The power and signal cables of a welding robot enter through one plate that closes the back of its base. 1,500 a year. Dimensions run from the centre of the opening, seen from outside, x to the right and y up.
- Opening 152 × 104 mm in a flat cast face, with room for a plate of 190 × 146. A gasket, 162 × 114 outside, lies in a recess round it.
- M5 threads in the casting at (±84, ±63) and (0, ±63).
- Power socket at (52, 0): body 34 × 82, M4 screws at ±16 and ±51.5 from its centre, reaching 4 mm in.
- Round signal socket at (12, −22): body Ø20, M3 screws on a 20 mm square.
- Inside, a circuit board centred at (−39, 0) on four M3 studs 6 mm long, 58 × 88 apart.
- An M5 earth screw inside, at (12, 32).
- Grinding dust outside; plugs are pulled by hand.

The plate carries two sockets, a board and the earth, so it needs threads more than it needs strength. I cut the outline, the windows and the six 5.5 mm holes by laser from S235. The thirteen threaded holes are drilled, 2.5 mm for M3, 3.3 for M4 and 4.2 for M5, because a laser leaves such narrow holes in 6 mm steel rough and hard. Tapping them avoids loose nuts inside a closed box.

The studs set the thickness. At 6 mm they fill their threads and end flush with the outside. The M4 socket screws get 4 mm of thread and stop short of the back, and the earth screw gets seven turns in solid steel.

The outline is 186 × 144 with R10 corners, which covers the gasket by 12 mm at the sides and 15 at top and bottom and leaves room for the six 5.5 mm holes outside it. The socket windows are 0.5 mm larger all round for the rectangular body and 0.25 for the round one, so the screws locate the sockets. After tumbling, the plate is painted, with all threads plugged and a disc of 13 mm round the earth hole masked on the inside, so that the earth lug bears on bare steel.

The part in CadQuery (millimetres):

```python
"""Connector plate."""

import cadquery as cq


def grid(w, h, x=0, y=0):
    return [(x + a * w / 2, y + b * h / 2) for a, b in ((1, 1), (-1, 1), (-1, -1), (1, -1))]


def about(centre, points):
    return [(centre[0] + x, centre[1] + y) for x, y in points]


def oblong(w, h, r, thick, x=0, y=0):
    """A plate with rounded corners, standing on z = 0."""
    return cq.Workplane("XY").center(x, y).rect(w, h).extrude(thick).edges("|Z").fillet(r)


CLEAR = {5: 5.5}
PANEL = dict(outline=(186, 144, 10), thick=6, screws=grid(168, 126) + [(0, 63), (0, -63)], earth=(12, 32))
POWER_SOCKET = dict(at=(52, 0), body=(34, 82), screws=grid(32, 103))  # heavy-duty bulkhead housing, size 16 B
SIGNAL_SOCKET = dict(at=(12, -22), d=20, screws=grid(20, 20))  # M23 flange socket
BOARD = dict(at=(-39, 0), holes=grid(58, 88))
PANEL_THREADS = {
    3: about(SIGNAL_SOCKET["at"], SIGNAL_SOCKET["screws"]) + about(BOARD["at"], BOARD["holes"]),
    4: about(POWER_SOCKET["at"], POWER_SOCKET["screws"]),
    5: [PANEL["earth"]],
}

plate = oblong(*PANEL["outline"], PANEL["thick"])

# socket windows, with clearance round the bodies
w, h = POWER_SOCKET["body"]
plate = plate.cut(oblong(w + 2 * 0.5, h + 2 * 0.5, 2 + 0.5, PANEL["thick"], *POWER_SOCKET["at"]))
plate = (
    plate.faces(">Z").workplane(origin=(0, 0, 0))
    .pushPoints([SIGNAL_SOCKET["at"]])
    .hole(SIGNAL_SOCKET["d"] + 2 * 0.25)
)

for d, points in {CLEAR[5]: PANEL["screws"], **PANEL_THREADS}.items():
    plate = plate.faces(">Z").workplane(origin=(0, 0, 0)).pushPoints(points).hole(d)

result = plate
```
